On a towing vehicle, a two-wheeled drive unit swivels by ±90° under a plate that does not turn. Three leads, two of 9 mm and one of 4 mm, wind once round the swivel axis between the two. They open and close as it turns. A tray on the drive unit must carry them and keep them off the wheels.

Datum: swivel axis, heights from the floor, x along the wheels' axle.
- Four M4 spacers end at height 142, at x ±40, y ±105.
- The leads come up from below within 62 mm of the axis; a fixed sleeve, 72 mm in diameter, also reaches down there.
- Wheels: inner faces at x ±118, tops at 150.
- The plate's underside is at 162. Two rubber grommets in it, 35 mm across and centred 82 mm from the axis, reach down to 160. The drive unit rocks by ±3° about a level line along y, at height 75.
- No edge may chafe a lead. 300 a year.

The leads weigh little, so the tray is 2 mm aluminium sheet, laser-cut and folded up along two sides. Tumbling rounds its edges for the leads.

It is 200 mm wide, which leaves 18 mm to each wheel. The rims along these sides stop the leads as they open. Their height is a compromise: 11 mm holds a 9 mm lead on the 2 mm floor, and the rim's top is at 153 mm. When the drive rocks by 3°, a rim 100 mm from the axis rises by about 5 mm, to 158 mm, still 4 mm below the plate and 2 mm below its grommets.

The hole in the middle is 128 mm across. The leads rise through it with 2 mm to spare, and the sleeve has 28 mm all round. The ends stay open, since no wheel stands there; at 224 mm, the tray reaches 7 mm past the centres of its screws. Those screws sit outside the wound leads, in 4.5 mm holes.

The model, in FreeCAD:

```python
"""Cable tray. The leads' spirals lie on it, and its rims keep them off the wheels as they open. Its underside lies at z = 0, which is 142 above the floor."""

import FreeCAD as App
import Part
from FreeCAD import Vector

THIN = 2
CLEAR = {3: 3.4, 4: 4.5, 5: 5.5, 6: 6.6, 8: 9, 10: 11}  # ISO 273 medium
SIDES = (1, -1)  # left, right


def four(a, b):
    return [(i * a, j * b) for i in SIDES for j in SIDES]


LEAD_TRAY = (200, 224, 11)
LEAD_TRAY_HOLE = 128
LEAD_TRAY_SCREWS = four(40, 105)


def block(width, length, height, z, radius):
    """A box centred on the Z axis that stands at z, its two long bottom edges rounded."""
    box = Part.makeBox(width, length, height, Vector(-width / 2, -length / 2, z))
    edges = [e for e in box.Edges if abs(e.CenterOfMass.y) < 0.01 and abs(e.CenterOfMass.z - z) < 0.01]
    return box.makeFillet(radius, edges)


def drill(shape, points, diameter, depth):
    """Holes up from the underside, with 1 to spare at each end."""
    holes = [Part.makeCylinder(diameter / 2, depth + 2, Vector(x, y, -1)) for x, y in points]
    return shape.cut(holes)


width, length, height = LEAD_TRAY

# The sheet's bends are 2 * THIN outside and THIN inside
tray = block(width, length, height, 0, 2 * THIN)
tray = tray.cut(block(width - 2 * THIN, length + 2, height, THIN, THIN))
tray = drill(tray, [(0, 0)], LEAD_TRAY_HOLE, THIN)
tray = drill(tray, LEAD_TRAY_SCREWS, CLEAR[4], THIN)

result = tray
Part.show(result)
```
